Job: a footrest between the two side frames of a stool that the buyer puts together at home, without glue. It also ties the frames at this height. Datum: the rung's middle, on its axis.
- Legs' inner faces: 111.27 mm to each side, leaning 7 degrees from square.
- Sockets: round, in line with the rung, 18.5 mm across, 13 mm deep on the axis, flat floors.
- A 6 mm screw comes through the middle of each floor and stands 50 mm out of it. It has to pull the floor up against the rung.
- Load: a 400 N foot anywhere along the rung, sometimes bare, so it mustn't feel cold.
- Dry rooms with changing humidity.
- 40,000 a year.

The screws should seat the rung firmly, so its length is exactly floor to floor: 2 x (111.27 + 13) = 248.5 mm.

Ash rod of 19 mm is warm underfoot and strong enough. Over 235 mm, between the middles of the sockets, a 400 N foot gives 23.5 Nm, or 35 MPa; ash bears about 100 MPa.

The buyer has to push the ends in dry, so I turn them to 18.3 mm, 0.2 mm slack, with a 1 mm lead-in. The turned length is 14.5 mm. The leaning leg brings one side of the socket's mouth 14.1 mm from the tip, and the full 19 mm rod must stay outside it.

Each end is drilled 4.5 mm, three quarters of the screw, and 52 mm deep, 2 mm more than the screw reaches. The rod is sawn, turned, end-drilled and lacquered.

CAD program (CadQuery, mm):

```python
"""Lower cross rung."""

from math import cos, radians, tan
import cadquery as cq

HEIGHT, FOOTPRINT = 620, 330
DISC_T = 20
DISC_GAP = 3
SPLAY = 7
LEG = 32
LOWER_CROSS_Z = 175
UPPER_CROSS_Z = 372
RUNG_D = 19
GLUE_FIT, DRY_FIT = 0.1, 0.2  # side members; cross rungs
TIGHT_FIT, GRIP_L = -0.15, 3  # an upper cross rung slides in by hand, and grips only in the socket's mouth, so that it doesn't roll
SOCKET_D, SOCKET_DEPTH, END_PLAY, LEAD_IN = 18.5, 13, 0.5, 1
RUNG_END_L, RUNG_BLEND = 14.5, 2  # each end is turned to its fit
APRON_SCREW_DROP = 31
FRAME_PILOT_D = 4.5
RUNG_PILOT_DEPTH = 52
SLOPE = tan(radians(SPLAY))
LEG_HALF = LEG / 2 / cos(radians(SPLAY))
LEG_TOP = HEIGHT - 2 * DISC_T - DISC_GAP
CROSS_ZS = (LOWER_CROSS_Z, UPPER_CROSS_Z)
SCREW_ZS = (LOWER_CROSS_Z, LEG_TOP - APRON_SCREW_DROP)


def leg_at(z):
    """From the stool's middle to a leg's centre line, along x or y, at height z."""
    return FOOTPRINT / 2 - LEG_HALF - z * SLOPE


def leg_face(z):
    """The same to the leg's inner faces."""
    return leg_at(z) - LEG_HALF


def rung_end_d(z):
    return SOCKET_D - (DRY_FIT if z in CROSS_ZS else GLUE_FIT)


def rung_fit(z):
    """The turned end behind its lead-in: distances from the tip, each with its diameter."""
    end, tight, grip = rung_end_d(z), SOCKET_D - TIGHT_FIT, SOCKET_DEPTH - GRIP_L
    if z == UPPER_CROSS_Z:
        return [(LEAD_IN, end), (grip - LEAD_IN, end), (grip, tight), (RUNG_END_L, tight)]
    return [(LEAD_IN, end), (RUNG_END_L, end)]


def rung_length(z):
    """The cross rungs seat on their sockets' floors; the side rungs leave room for glue."""
    return 2 * (leg_face(z) + SOCKET_DEPTH - (0 if z in CROSS_ZS else END_PLAY))


z = LOWER_CROSS_Z

half, end = rung_length(z) / 2, rung_end_d(z) / 2
fit = [(half - back, d / 2) for back, d in reversed(rung_fit(z))]
outline = [(half - RUNG_END_L - RUNG_BLEND, RUNG_D / 2), *fit, (half, end - LEAD_IN), (half, 0)]
rung = (
    cq.Workplane("XY")
    .polyline([(way * x, y) for way in (-1, 1) for x, y in outline[::-way]])
    .close()
    .revolve(360, (0, 0, 0), (1, 0, 0))
)
if z in SCREW_ZS:
    for tip in ("<X", ">X"):
        rung = rung.faces(tip).workplane().hole(FRAME_PILOT_D, RUNG_PILOT_DEPTH)

result = rung
```
